The face on a wheel leg that a drive hub is screwed to. Datum: the wheel's axis at the hub's seat.
- Hub: flange 230 mm in diameter and 15 thick, spigot 170, six M12 × 30 screws on a 200 circle.
- Behind it, a 250 mm square tube with 6 mm walls, 75 long, leads to the leg, which is welded.
- The seat must be flat and square although welding goes on around it. The leg is too awkward to set up for milling.
- Tyre middle 35 mm ahead of the seat: 4.2 kN upward there, and 2.1 kN sideways at the ground, 400 below the axis.
- Mud and washing; water in the tube must find a way out.
- 80 a year.

This is a 250 mm square S355 plate, laser cut to match the tube and welded on its end. Only then is it faced, bored and tapped, while the pair is still small enough to clamp. The tube's far end is welded to the leg last, 90 mm away from the finished seat.

The blank is 16 mm. Its bore is laser cut at 166 mm and opened to 170 after welding; cut at the finished size, it would leave nothing to bore true. Milling takes 1 mm off over a 232 mm circle, so the flange has a clean seat with 1 mm of room round it and the corners stay raw. The 15 mm left is just what the M12 × 30 screws reach through the flange. The wheel's moment is 2.1 × 0.4 + 4.2 × 0.035 = 1.0 kNm, or about 3.3 kN on the worst screw.

Four 6.6 mm holes near the corners, inside the tube's walls, hold the work on the mill. Afterwards they drain the tube, down to the last 11 mm. That alone would leave 0.2 litres standing, so the tube's designer is asked for a 10 mm hole through the middle of its floor, made before painting; the tube still lacks it.

CAD program (CadQuery, mm):

```python
"""Drive plate. Faced, bored and tapped once it is welded on its box; the box's far end is then welded to the leg.
Drawn about the wheel's axis, from the plate's welded back; Z runs toward the hub, whose seat is at Z = 15."""

from math import cos, radians, sin
import cadquery as cq

CLEAR = {3: 3.4, 4: 4.5, 5: 5.5, 6: 6.6, 8: 9, 10: 11, 12: 13.5}  # ISO 273 medium


def ring(count, circle, start=0):
    """Evenly spaced points on a bolt circle."""
    return [(circle / 2 * cos(a), circle / 2 * sin(a)) for a in (radians(start + 360 * k / count) for k in range(count))]


def grid(xs, ys):
    return [(x, y) for x in xs for y in ys]


def both(size):
    return (-size, size)


DRIVE_BOX = 250
DRIVE_WALL = 6
DRIVE_PLATE_T = 15
DRIVE_SKIM, DRIVE_SEAT_D, DRIVE_CLAMPS = 1, 232, grid(both(105), both(105))  # the clamping holes also drain the box; the last 11 needs a hole in its floor
HUB_PILOT, PILOT_BLANK = 170, 166  # finished, and as laser cut
HUB_SCREWS = ring(6, 200, 30)


def drive_plate_blank():
    return (
        cq.Workplane("XY")
        .rect(DRIVE_BOX, DRIVE_BOX)
        .extrude(DRIVE_PLATE_T + DRIVE_SKIM)
        .edges("|Z")
        .fillet(2 * DRIVE_WALL)
        .faces(">Z")
        .workplane()
        .hole(PILOT_BLANK)
        .faces(">Z")
        .workplane()
        .pushPoints(DRIVE_CLAMPS)
        .hole(CLEAR[6])
    )


plate = (
    drive_plate_blank()
    .faces(">Z")
    .workplane()
    .circle(DRIVE_SEAT_D / 2)
    .cutBlind(-DRIVE_SKIM)
    .faces(">Z")
    .workplane()
    .hole(HUB_PILOT)
    .faces(">Z")
    .workplane()
    .pushPoints(HUB_SCREWS)
    .hole(12)
)

result = plate
```
